A motor's rear cover meets its housing at a flat seam that must keep out jets of water (IP65).
- Both faces are machined aluminium. The housing's is 39 mm square and slightly crowned, with a relief in each corner that starts about 19.4 from the axis.
- Housing bore 36; six tabs, 4 wide and spaced evenly on a 34.85 circle, pass through the seam.
- Four bolts M2.5 at (-10.2, 16.9) and each quarter turn from it. They pull 800 N each, and about 520 N at -10 °C. Their channels are open to the inside.
- Four ears, 3.2 wide with round ends, lie across the seam. The end centres are at (10, 16.7) and each quarter turn.
- The bolts must not lose their pull as the seal ages.
- Add no more than 0.5 mm to the joint.
- 20,000 a year.

A soft gasket would creep, and these thin bolts have little pull to give away. So I stamp the ring from 0.2 mm DC01 steel and coat it with nitrile lacquer, 0.025 mm on each face. The steel keeps the joint hard, and the lacquer fills the machining marks.

The bolt channels open inward, so the sealing line has to pass outside them. The gasket therefore follows the housing's whole outline, reliefs included, with the outer corners rounded to 0.8 mm. It keeps about 1 mm outside each 2.7 mm bolt hole.

The bore is 35.2 mm, so the tabs centre the ring, and notches 3.5 mm wide fit over the ears and clock it. The narrowest land is beside the ears, at 0.8 mm. That is where sealing should be tested first.

The part in CadQuery (millimetres):

```python
"""Cover gasket. The tie bolts clamp it between housing and cover; the six tabs centre it and the four ears clock it."""

from math import atan2, degrees, hypot, radians, tan
import cadquery as cq

BODY_W, CROWN_R = 39, 200
RELIEF_APEX, RELIEF_LEAN, RELIEF_R = 13, 5, 3.5
COVER_GASKET_T, COVER_GASKET_BORE = 0.2, 35.2  # thickness and bore; it seals outside all bolts and ears
TIE_X, TIE_Y = 10.2, 16.9
TIE_PLACES = [(-TIE_X, TIE_Y), (-TIE_Y, -TIE_X), (TIE_X, -TIE_Y), (TIE_Y, TIE_X)]
TIE_HOLE_D = 2.7
EAR_X = 10
EAR_Y = 16.7
EAR_W = 3.2
EAR_R, EAR_ANGLE = hypot(EAR_X, EAR_Y), degrees(atan2(EAR_Y, EAR_X))
EAR_POCKET_W = 3.5


def lean(height, angle):
    return height * tan(radians(angle))


def crowned_square(width, thickness):
    square = cq.Workplane("XY").rect(width + 2, width + 2).extrude(thickness)
    crown = cq.Workplane("XY").center(CROWN_R - width / 2, 0).circle(CROWN_R).extrude(thickness)
    for angle in range(0, 360, 90):
        square = square.intersect(crown.rotate((0, 0, 0), (0, 0, 1), angle))
    return square


def housing_outline(thickness):
    """Crowned sides, and four reliefs for the mounting screws."""
    reach = BODY_W / 4
    near, far = RELIEF_APEX - lean(reach, RELIEF_LEAN), RELIEF_APEX + reach
    relief = (
        cq.Workplane("XY")
        .polyline([(RELIEF_APEX, RELIEF_APEX), (far, near), (far, far), (near, far)])
        .close()
        .extrude(thickness)
        .edges("|Z")
        .edges(cq.selectors.NearestToPointSelector((0, 0, 0)))
        .fillet(RELIEF_R)
    )
    outline = crowned_square(BODY_W, thickness)
    for angle in range(0, 360, 90):
        outline = outline.cut(relief.rotate((0, 0, 0), (0, 0, 1), angle))
    return outline


def ear_outlines(width, thickness):
    return (
        cq.Workplane("XY")
        .polarArray(EAR_R - EAR_W / 2, EAR_ANGLE, 360, 4)
        .slot2D(EAR_W + width, width)
        .extrude(thickness)
    )


bore = cq.Workplane("XY").circle(COVER_GASKET_BORE / 2).extrude(COVER_GASKET_T)
tie_holes = cq.Workplane("XY").pushPoints(TIE_PLACES).circle(TIE_HOLE_D / 2).extrude(COVER_GASKET_T)

gasket = (
    housing_outline(COVER_GASKET_T)
    .edges("|Z")
    .sort(lambda e: hypot(e.Center().x, e.Center().y))[-8:]
    .fillet(0.8)
    .cut(bore)
    .cut(ear_outlines(EAR_POCKET_W, COVER_GASKET_T))
    .cut(tie_holes)
)

result = gasket
```
